- The sole that floats on fresh concrete behind a screed's blade and shakes it smooth. It is 2,000 mm long across the machine.
- Datum: the trailing edge, mid-length, at the sole's underside; x in the direction of travel.
- Two stiffening bars, 20 mm wide, bolt on along x = 73 and x = 179, with M8 screws at 120, 260, 400 and 540 mm to each side of the middle.
- Two saddles that carry the head frame bolt on at the same x, 660 mm to each side.
- All these seats are 70 mm above the underside. Screws go in from above.
- A vibrator on the bars gives 2.3 kN at 50 Hz.
- Room in x: 320 mm.
- Concrete must pass under the leading edge without being ploughed. Slurry must not collect inside.
- 200 a year; a few thousand euros of tooling are affordable.

At 2 m long and shaken at 50 Hz, the sole needs depth without weight. One 6063 extrusion gives both: a 4 mm sole, 290 mm wide, with two hollow ribs 70 mm high. Strip welded into that shape would warp, and 400 m a year pays for a die.

The ribs stand under the two screw lines. Their tops are 12 mm thick where they are tapped, which gives M8 one and a half diameters of thread, and 4 mm beside that. The side walls are 3 to 4 mm. Outer walls lean in, so slurry runs off them. At the front it gathers in the groove behind the raised leading edge, up to 11.5 mm deep, and must be hosed out before it sets.

Over the last 40 mm the leading edge rises by 12 mm and rides up on the concrete.

Between the ribs lies an open trough, 72 mm wide, which can drain at the ends. The rib ends are left open by the saw and need end plates. Sawing to length and 20 tapped holes are the only other work.

CAD program (CadQuery, mm):

```python
"""Vibrating plate."""

import cadquery as cq

SIDES = (-1, 1)  # near, far
HEAD_W = 2000
FLOAT_X, FLOAT_W, RIB_H, RIB_X = -1570, 290, 70, (-1497, -1391)  # FLOAT_X (trailing edge) and RIB_X (screw lines) are measured from the machine's axle; the screws lie between two tubes of the head frame above, where a socket reaches them
SADDLE_Y = 660
STIFFENER_SCREW_Y = (120, 260, 400, 540)
FLOAT_SOLE = [(0, 0), (250, 0), (FLOAT_W, 12), (FLOAT_W - 1, 15.5)]
RIB_EDGES = (52, 90, 162, 200)
FLOAT_SECTION = [*FLOAT_SOLE, (249, 4), (RIB_EDGES[3], RIB_H), (RIB_EDGES[2], RIB_H), (RIB_EDGES[2], 4), (RIB_EDGES[1], 4), (RIB_EDGES[1], RIB_H), (RIB_EDGES[0], RIB_H), (0, 6)]
RIB_WALL_Z, RIB_BOSS_Z = RIB_H - 4, RIB_H - 12  # each rib's top is thick only where it is tapped
FLOAT_VOIDS = [[(165, 4), (245, 4), (199, RIB_WALL_Z), (189, RIB_WALL_Z), (189, RIB_BOSS_Z), (165, RIB_BOSS_Z)], [(3, 4), (87, 4), (87, RIB_BOSS_Z), (63, RIB_BOSS_Z), (63, RIB_WALL_Z), (53, RIB_WALL_Z)]]

SADDLE_SCREWS = [(x, s * SADDLE_Y) for s in SIDES for x in RIB_X]
STIFFENER_SCREWS = [(x, s * y) for x in RIB_X for s in SIDES for y in STIFFENER_SCREW_Y]

plate = (
    cq.Workplane("XZ")
    .polyline(FLOAT_SECTION).close()
    .polyline(FLOAT_VOIDS[0]).close()
    .polyline(FLOAT_VOIDS[1]).close()
    .extrude(HEAD_W / 2, both=True)
)
screw_holes = (
    cq.Workplane("XY", origin=(-FLOAT_X, 0, RIB_H))
    .pushPoints(SADDLE_SCREWS + STIFFENER_SCREWS)
    .circle(4)
    .extrude(-20)
)

result = plate.cut(screw_holes)
```
